Thin brake leads pass through two equal windows in a motor's cast housing, and the raw edges could cut them. A lining is needed for each window: 200,000 a year.

- Window: 5.6 x 8 mm, corner radius 2.6 mm, cut square to a flat outer face, which is the datum.
- The bore behind is round, so the wall is between 2.3 and 5 mm thick.
- One window passes two leads of 0.9 mm. Through the other a plug of 3.8 x 2.8 mm is pushed by hand.
- Behind the second window a connector begins 3.4 mm below the outer face.
- The lining is pushed in from outside by hand and must stay there without glue. There are 7.5 mm of free height above the face.
- Up to 110 °C.

A lining that goes in by hand and holds itself has to be elastic, and 110 °C for years points to silicone. It is pressed in a mould.

The sleeve measures 5.8 x 8.2 mm, 0.1 mm over the window on each side, so it grips. Its wall is 0.6 mm. The opening of 4.6 x 7 mm closes by about 0.1 mm a side as the sleeve is squeezed in, and still passes the plug with 0.3 mm on each narrow side.

A collar, 0.6 mm thick and 0.5 mm wider than the window all round, covers the outer edge and stops the bush from being pushed through.

The connector limits the depth, so the sleeve is 3 mm long and ends 0.4 mm above it. One bush then fits both windows. The price is that up to 2 mm of edge stays bare where the wall is thickest; the leads must be laid towards the thin side.

That alone does not protect them. In the leads' window the wall grows from 2.8 to 5 mm, so the sleeve reaches the inner edge along only 1.3 mm of the 8 mm. Its own wall takes 0.6 mm of that, which leaves 0.7 mm for leads of 0.9 mm. A longer sleeve would strike the connector in the other window. The housing's designer is therefore asked to round the inner edge of the leads' window to a radius of 0.5 mm all round, free of burrs. Without that the leads would lie on a raw edge; with it they bend over a smooth one wherever the sleeve falls short. The housing does not have this radius yet; its drawing must call for it before the bush is made. The bush suits the rounded window as it is: even on the thin side, over 2 mm of straight wall is left for the sleeve to grip.

CAD program (CadQuery, mm):

```python
"""Window bush. Keeps the leads off a window's outer edge and part of its inner one; the collar's underside is z = 0."""

import cadquery as cq

WINDOW = (5.6, 8, 2.6)
WINDOW_BUSH = (0.6, 3, 0.5)  # wall, length and collar


def rounded(size, z=0, less=0):
    sketch = (
        cq.Sketch()
        .rect(size[0] - 2 * less, size[1] - 2 * less)
        .vertices()
        .fillet(max(size[2] - less, 0.4))
        .reset()
    )
    return cq.Workplane("XY", origin=(0, 0, z)).placeSketch(sketch)


wall, length, collar = WINDOW_BUSH
bush = (
    rounded(WINDOW, 0, -0.1)
    .extrude(-length)
    .union(rounded(WINDOW, 0, -collar).extrude(wall))
    .cut(rounded(WINDOW, -length, wall - 0.1).extrude(length + wall))
)

result = bush
```
